A motor's power receptacle needs a base on top of the housing, with space beneath for its leads. Datum: centre of the base's underside; x across the motor, y rearward, z up.
- Housing: flat 53.2 wide, free from y = -21.5 to 21; four M3 threads at (±23, ±11.5).
- Inside the base: a lead grommet, 11 across, at (0, 10.5), and an earth screw with an 8 mm lug at (11, 10.5).
- Receptacle: flange 38 square on a gasket; M3 screws 29.4 apart both ways, reaching 4.7 into the base; back 28.6 across; solder cups 12 below the flange. The leads need at least 10 between cups and housing.
- Top face no higher than z = 37.
- A 1.5 mm rubber gasket below, to be squeezed by a fifth.
- Hose spray, IP65; 100 °C. Yearly need: 20,000.

I die-cast a hollow tower in A380 and machine just its two gasket faces and the holes. At 24 mm high it leaves nearly 13 mm under the solder cups for the leads to turn.

The room inside is 33 mm square, which takes in both the grommet and the earth lug. Over it lies an 8.5 mm deck with a 29.5 mm throat. The receptacle's M3 holes, about 7 mm deep with their drill points, end inside this deck, so water can't follow the threads inward.

The foot is 53 x 41 mm and 4 mm thick. A recess 40 mm wide and 1.2 mm deep takes the gasket, and the metal on either side, where the screws pull, limits its squeeze. Two scallops a side let a driver reach those screws beside the tower. The tower has 3° of draft outside and the room 2°.

The model, in CadQuery:

```python
"""Pedestal."""

from math import radians, tan
import cadquery as cq

FRAME = 130
STOCK = 0.5
CORE_DRAFT = 2
CLEARANCE = {2.5: 2.9, 3: 3.4, 4: 4.5, 6: 6.6}  # ISO 273 medium
PITCH = {2.5: 0.45, 3: 0.5, 4: 0.7, 5: 0.8, 6: 1}
STEP_R = 0.6
RECESS = 1.2
DECK_T = 8.5
PEDESTAL_H = 24
PEDESTAL_TOP = 38
PEDESTAL_R = 1.5
PEDESTAL_DRAFT = 3
FOOT_W, FOOT_L, FOOT_T, FOOT_R = 53, 41, 4, 3
FOOT_X, FOOT_Y, SCALLOP_R, SCALLOP_X = 23, 11.5, 5, 22.3
ROOM_W = 33
ROOM_R = 3
THROAT_D = 29.5
M3_TAP = 5.5
FOOT_RECESS_W = 40
SHELL_HOLES = 29.4


def corners(x, y):
    return [(x, y), (-x, y), (-x, -y), (x, -y)]


def lean(depth, angle):
    return depth * tan(radians(angle))


FEET = corners(FOOT_X, FOOT_Y)
SHELL_SCREWS = corners(SHELL_HOLES / 2, SHELL_HOLES / 2)


def drafted_block(width, length, radius, z, height, draft):
    """A block with rounded corners that stands on z and narrows upwards."""
    profile = cq.Sketch().rect(width, length).vertices().fillet(radius)
    return cq.Workplane("XY").placeSketch(profile).extrude(height, taper=draft).translate((0, 0, z))


def turned(points):
    """A round feature about the z axis, through corners (radius, z)."""
    return cq.Workplane("XZ").polyline(points).close().revolve(360, (0, 0), (0, 1))


def tapped(size, depth):
    """A blind tapped hole down from z = 0: the thread, then the tap drill's run-out and point."""
    core, drilled = (size - PITCH[size]) / 2, depth + 2 * PITCH[size]
    return turned([(0, 0), (size / 2, 0), (size / 2, -depth), (core, -depth), (core, -drilled), (0, -drilled - lean(core, 20))])


def pedestal_casting():
    rise = PEDESTAL_H + STOCK - FOOT_T
    grow = lean(rise, PEDESTAL_DRAFT)
    top = PEDESTAL_TOP + 2 * grow

    casting = drafted_block(FOOT_W, FOOT_L, FOOT_R, -STOCK, FOOT_T + STOCK, CORE_DRAFT)
    casting = casting.union(drafted_block(top, top, PEDESTAL_R + grow, FOOT_T, rise, PEDESTAL_DRAFT))

    scallop = cq.Solid.makeCone(SCALLOP_R, SCALLOP_R + grow, rise)
    casting = casting.cut(
        cq.Workplane("XY", origin=(0, 0, FOOT_T))
        .pushPoints(corners(SCALLOP_X + grow, FOOT_Y))
        .eachpoint(lambda loc: scallop.moved(loc), True)
    )
    step = casting.faces("|Z").faces(">Z[1]").val().innerWires()[0]
    casting = casting.newObject(step.Edges()).fillet(STEP_R)

    room = drafted_block(ROOM_W, ROOM_W, ROOM_R, -STOCK, PEDESTAL_H - DECK_T + STOCK, CORE_DRAFT)
    throat = turned([
        (0, PEDESTAL_H - DECK_T),
        (THROAT_D / 2 + 0.3, PEDESTAL_H - DECK_T),
        (THROAT_D / 2, PEDESTAL_H + STOCK),
        (0, PEDESTAL_H + STOCK),
    ])
    return casting.cut(room.faces(">Z").edges().fillet(STEP_R)).cut(throat)


screw_hole = tapped(3, M3_TAP).val()

result = (
    pedestal_casting()
    .intersect(cq.Workplane("XY").box(FRAME, FRAME, PEDESTAL_H, centered=(True, True, False)))
    .cut(cq.Workplane("XY").box(FOOT_RECESS_W, FRAME, 2 * RECESS))
    .cut(cq.Workplane("XY").pushPoints(FEET).circle(CLEARANCE[3] / 2).extrude(FOOT_T))
    .cut(
        cq.Workplane("XY", origin=(0, 0, PEDESTAL_H))
        .pushPoints(SHELL_SCREWS)
        .eachpoint(lambda loc: screw_hole.moved(loc), True)
    )
)
```
